- Carries a drone's flight controller, stuck on with pads, above a well that holds a live 44 V distribution board.
- Four posts with M3 threads, at (±61.5, ±35.5) mm from the centre, with flat tops at one height.
- Controller: up to 75 × 55 mm and 0.1 kg, at the centre, long side along x.
- Lead bundles with plugs up to 10 mm thick and 30 mm wide rise from the well on both sides of the controller.
- Room: 150 × 100 mm, limited by bolt heads around it.
- Vibration from six rotors; the bay is dry but may see condensation.
- 3,000 a year.

The board below is live, so the plate should not conduct. Glass-epoxy laminate (FR4) insulates and comes as flat sheet. A router cuts outline, holes and slots in one setting, with no tool to make for 3,000 plates.

At 134 × 84 mm the plate leaves 3.7 mm of material between each 3.4 mm screw hole and the nearest edge. Two upright slots, 40 × 12 mm, sit 46 mm either side of the centre. They pass the plugs and leave 80 mm between them for the controller. Their rounded ends avoid sharp corners where a crack could start.

Phenolic laminate 1.5 mm thick bears the weight of 0.1 kg held at four corners, but it is too limp for the rotors' vibration. Taken as a strip 84 mm wide on a span of 123 mm, with E = 7 GPa, such a plate sags 0.23 mm under the controller, so it resonates at about 33 Hz if its ends turn freely and 66 Hz if they are clamped. Rotors for a drone of this size turn roughly 40 to 50 times a second in hover, which lies between the two, and would shake the controller's sensors. So the plate is 3 mm thick and of FR4, with E about 20 GPa. That is 23 times as stiff and resonates at about 140 Hz or above, its own weight of 57 g included, which is about three times the rotors' hover speed. The corners are rounded to 7 mm.

The part in FreeCAD (millimetres):

```python
"""Controller plate."""

import math
import FreeCAD as App
import Part
from FreeCAD import Vector

ARMS = range(0, 360, 60)
M3_CLEAR = 3.4
WELL_SCREW_R = 71
CONTROLLER_PLATE, LEAD_SLOT, LEAD_SLOT_X = (134, 84, 3), (40, 12), 46  # 3 mm of FR4 resonates well above the rotors' hover speed


def swung(x, y, angle):
    c, s = math.cos(math.radians(angle)), math.sin(math.radians(angle))
    return x * c - y * s, x * s + y * c


def slot(x, length, width, height):
    r = width / 2
    h = length / 2 - r
    a, b = Vector(x + r, -h, 0), Vector(x + r, h, 0)
    c, d = Vector(x - r, h, 0), Vector(x - r, -h, 0)
    outline = Part.Wire([
        Part.LineSegment(a, b).toShape(),
        Part.Arc(b, Vector(x, h + r, 0), c).toShape(),
        Part.LineSegment(c, d).toShape(),
        Part.Arc(d, Vector(x, -h - r, 0), a).toShape(),
    ])
    return Part.Face(outline).extrude(Vector(0, 0, height))


COVER_SCREWS = [swung(WELL_SCREW_R, 0, a + 30) for a in ARMS]
CONTROLLER_SCREWS = [(x, y) for x, y in COVER_SCREWS if abs(x) > 1]

length, width, thickness = CONTROLLER_PLATE
plate = Part.makeBox(length, width, thickness, Vector(-length / 2, -width / 2, 0))
plate = plate.makeFillet(7, [e for e in plate.Edges if abs(e.Length - thickness) < 1e-6])

cutters = [Part.makeCylinder(M3_CLEAR / 2, thickness, Vector(x, y, 0)) for x, y in CONTROLLER_SCREWS]
cutters += [slot(x, *LEAD_SLOT, thickness) for x in (-LEAD_SLOT_X, LEAD_SLOT_X)]
plate = plate.cut(cutters)

result = plate
Part.show(result)
```
